- Side wall of a small drawer box in a 1:12 desk; also its guide. Four per desk, 20,000 a year.
- The drawer runs in an opening 14.5 wide and 11 high, and must stay free in dry and damp rooms.
- Datum: rear face of the drawer front (y = 0), running surface z = 0.
- The case's back panel is at y = 41 when the drawer is shut.
- The drawer's bottom, 11 wide and 1.5 thick, is glued between the two sides at z = 0.
- The front's spigot, 1.5 deep, and the drawer's back, 3 thick, are glued between them from z = 1.5 to 10.5.
- The drawer must open 20 mm and still be guided.

Twenty thousand a year argues for the simplest possible piece: a strip of spruce, sawn to 1.5 x 10.5 and cut to length.

Two sides of 1.5 and the 11 mm bottom make a box 14 wide, so it has 0.5 of play in the opening. The height of 10.5 leaves the same above. The grain runs lengthwise, so damp air acts on the height: 1.5% of 10.5 is 0.16 mm, and the drawer stays free.

The length is 40.5, which stops 0.5 short of the back panel, so that the drawer front closes against the case first. With the drawer open 20 mm, 20.5 is still guided. That is more than the box's width, so it won't wedge when pulled off centre.

The model, in CadQuery:

```python
"""Side drawer side, centred in length: its front end, at y = 0 in the brief, is at y = -20.25 here."""

import cadquery as cq

CASE_D = 44
PANEL_T, THIN = 3, 1.5  # front and back; floors and drawer boxes
DEEP_H = 11
PLAY = 0.5
BOX_L = CASE_D - PANEL_T - PLAY  # stops short of the case's back panel by the play
width = THIN
length = BOX_L
height = DEEP_H - PLAY

result = cq.Workplane("XY").box(width, length, height, centered=(True, True, False))
```
